On each side of a slide stainer's bottom-hinged front door, a link has to brake the door as it opens forward and stop it at 90 degrees. With the door shut, and measured from the hinge axis, the link turns on a 6 mm door pin 12.5 mm behind and 77.5 mm above, whose journal is 3.4 mm long, and it slides past a 6 mm wall pin 47.5 mm behind and 87.5 mm above, where two nylon washers of 12 mm diameter grip it with 50 N for a drag of 20 N. The door weighs 2.6 kg with its centre 87 mm from the hinge, separate catches stop it when shut, some splashes and solvent and acid vapour from the baths reach the link, and we need 400 a year.

The two pins are 36.4 mm apart with the door shut and 145.8 mm apart with it open at 90 degrees. So the link is a flat bar with a 6.3 mm hole for the door pin and a 6.3 mm slot for the wall pin. The slot's far end meets the wall pin at 145.8 mm and stops the door. Its near end runs 8 mm past the shut position, so that the catches stop the door and not the link.

The washers set the width: 14 mm keeps their 12 mm faces within the link's edges. The 3.04 mm sheet turns freely in the 3.4 mm journal.

Strength is no issue. Open, the door pulls each link with 25.5 x 87 / (2 x 51) = 22 N, and the two 3.85 mm strips beside the slot carry 22 / (2 x 3.85 x 3.04) = 0.9 MPa.

It is stainless steel 304, laser-cut, deburred and left bare, because the washers would rub paint off. Zinc-plated mild steel would be cheaper, but acid vapour eats the zinc and then the steel.

CAD program (CadQuery, mm):

```python
"""Stay, drawn along +x from the centre of the door pin's hole, at mid-thickness.

The hinge axis and the pins, with the door shut, are given as (y, z): y back from the cabinet's front, z up from the bench.
"""

from math import cos, dist, radians, sin
import cadquery as cq

HEAVY = 3.04  # stainless steel 304 sheet, left bare
BASE = 60
DOOR_AXIS = (2.5, BASE + 2.5)
STAY_DOOR = (15, 140)
STAY_WALL = (50, 150)
PIN_D = 6


def swung(point, axis, angle):
    """Where a point (y, z) of the door goes when the door turns about +x."""
    y, z, a = point[0] - axis[0], point[1] - axis[1], radians(angle)
    return axis[0] + y * cos(a) - z * sin(a), axis[1] + y * sin(a) + z * cos(a)


STAY_SHUT, STAY_OPEN = dist(STAY_WALL, STAY_DOOR), dist(STAY_WALL, swung(STAY_DOOR, DOOR_AXIS, 90))

result = (
    cq.Workplane("XY")
    .moveTo(STAY_OPEN / 2 + 1, 0)
    .slot2D(STAY_OPEN + 2 + 14, 14)
    .moveTo(0, 0)
    .circle(PIN_D / 2 + 0.15)
    .moveTo((STAY_SHUT - 8 + STAY_OPEN - 0.15) / 2, 0)
    .slot2D(STAY_OPEN - 0.15 - (STAY_SHUT - 8) + PIN_D + 0.3, PIN_D + 0.3)
    .extrude(HEAVY / 2, both=True)
)
```
